Each clamp screw on an acid valve sits in a round hole, and its steel head has to be shielded from splashes and fumes, yet be reached again for service with nothing but a small screwdriver. The hole is 13.2 mm across, 13.4 mm at its mouth, with a shallow snap groove 0.1 mm deep whose widest point is 2.4 mm below the top face; the screw's head, 10 mm across, reaches to 0.7 mm below that face, disc springs fill the hole from 6.7 mm down, and a notch 4 mm wide and 0.8 mm deep runs in from the side. There are four in a valve, so 20,000 a year.

A thin PP cup does this: PP resists acid splashes, bends without cracking and costs little to mould in such numbers. The shank is hollow and reaches 3.5 mm down round the screw's head, well short of the disc springs. Its inside is 11.7 mm wide under the plug's head and 11.9 mm at the open end, so it clears the screw's 10 mm head.

The shank is 0.03 mm oversize on the radius, a light press fit, and its wall is only 0.7 mm, so it gives way as it goes in. A bead 0.1 mm high at 2.4 mm depth snaps into the groove and does the holding. It is low enough to strip from the mould without slides, as long as the core leaves the shank first and gives the wall room to flex inwards.

The head is 14 mm across and 0.8 mm thick. It overlaps the hole's mouth by 0.3 mm all round, and the notch passes under its edge for the screwdriver.

CAD program (build123d, mm):

```python
"""Screw plug."""

from build123d import *

COUNTERBORE_R = 6.6
BUNG_R, BUNG_H = 7, 0.8
BUNG_L, BUNG_WALL, BUNG_GRIP, BEAD, BEAD_Z = 3.5, 0.7, 0.03, 0.1, 2.4


def profile(*points, plane=Plane.XZ):
    """A closed section; a third number rounds that corner."""
    with BuildSketch(plane) as shape:
        Polygon(*[point[:2] for point in points], align=None)
        for u, v, radius in (point for point in points if len(point) == 3):
            fillet(shape.vertices().sort_by_distance((u, v, 0))[0], radius)
    return shape.sketch


def bead(r, top):
    """The snap bead and waist of the plug's shank, from below"""
    return (r, top - BEAD_Z - 1), (r + BEAD, top - BEAD_Z), (r, top - BEAD_Z + 0.6), (r + BEAD, top)


shank = COUNTERBORE_R + BUNG_GRIP
with BuildPart() as plug:
    revolve(profile((0, 0), (shank - BUNG_WALL - 0.1, 0), (shank - BUNG_WALL, -BUNG_L), (shank - 0.1, -BUNG_L), *bead(shank, 0),
                    (BUNG_R, 0), (BUNG_R - 0.1, BUNG_H, 0.5), (0, BUNG_H)))

result = plug.part
```
